Once a motor slot is wound, something must keep the wires from the open mouth and the spinning rotor. Distances are from the motor axis.
- The mouth is 1.8 mm wide and runs from the bore at 46.5 mm to the slot's neck at 47.5 mm, where the slot is 2.8 mm wide. The flanks open outward at 3.75° each.
- A 0.25 mm liner covers the flanks, with 0.05 mm play. It stands 3 mm out of each end of the 180 mm stack.
- The piece slides in lengthwise over the finished coil and must stay below the bore.
- Class F, impregnated with resin afterwards; 144,000 a year.

A flat strip would close the mouth but leave a path round its edges. I fold a cap, whose two 4 mm legs lie inside the liner's legs. The overlap makes the insulation continuous, and the resin later bonds it.

The crown has an outer radius of 1.13 mm and faces the rotor. It dips about 0.3 mm into the mouth and stays about 0.7 mm short of the bore. The fold turns through 172.5°, so the legs spread with the flanks.

Polyester laminate of 0.25 mm, folded hot off the roll, is stiff enough to be pushed through in this shape. The length is 186 mm, to end level with the liner.

CAD program (CadQuery, mm):

```python
"""Slot wedge. The origin is the centre of the fold, 48.3 from the motor axis, and X points to that axis; z = 0 is one end."""

from math import cos, radians, sin
import cadquery as cq

SHEET_T, SHEETS = 0.5, 360
STACK_L = SHEET_T * SHEETS
SLOTS = 48
TOOTH_W = 3.4
SLOT_ANGLE = 360 / SLOTS
LINER_T, LINER_PLAY, LINER_PROUD = 0.25, 0.05, 3  # liner and wedge are folded from one laminate
WEDGE_AT, WEDGE_LAP = 48.3, 4  # the wedge is a cap whose legs lie inside the liner's; the wire fills 69% of the room that is left
GLUE = 0.05


def polar(radius, angle):
    return radius * cos(radians(angle)), radius * sin(radians(angle))


def slot_radius(at, inset):
    """Of the circle that touches both flanks of a slot, that far from the axis."""
    return at * sin(radians(SLOT_ANGLE / 2)) - TOOTH_W / 2 - inset


LINER_L = STACK_L + 2 * LINER_PROUD
WEDGE_INSET = LINER_PLAY + LINER_T + GLUE / 2
WEDGE_FOLD = (slot_radius(WEDGE_AT, WEDGE_INSET), 180 - SLOT_ANGLE, WEDGE_LAP)


def folded(radius, angle, leg):
    """A strip of laminate folded to a U about the origin, with its crown toward X."""
    reach = cq.Vector(*polar(leg, 90 + angle / 2))
    outer, inner = cq.Vector(*polar(radius, angle / 2)), cq.Vector(*polar(radius - LINER_T, angle / 2))
    upper = [(p.x, p.y) for p in (outer, outer + reach, inner + reach, inner)]
    lower = [(x, -y) for x, y in reversed(upper)]
    return (
        cq.Workplane("XY")
        .polyline(upper)
        .threePointArc((radius - LINER_T, 0), lower[0])
        .polyline(lower)
        .threePointArc((radius, 0), upper[0])
        .close()
        .extrude(LINER_L)
    )


result = folded(*WEDGE_FOLD)
```
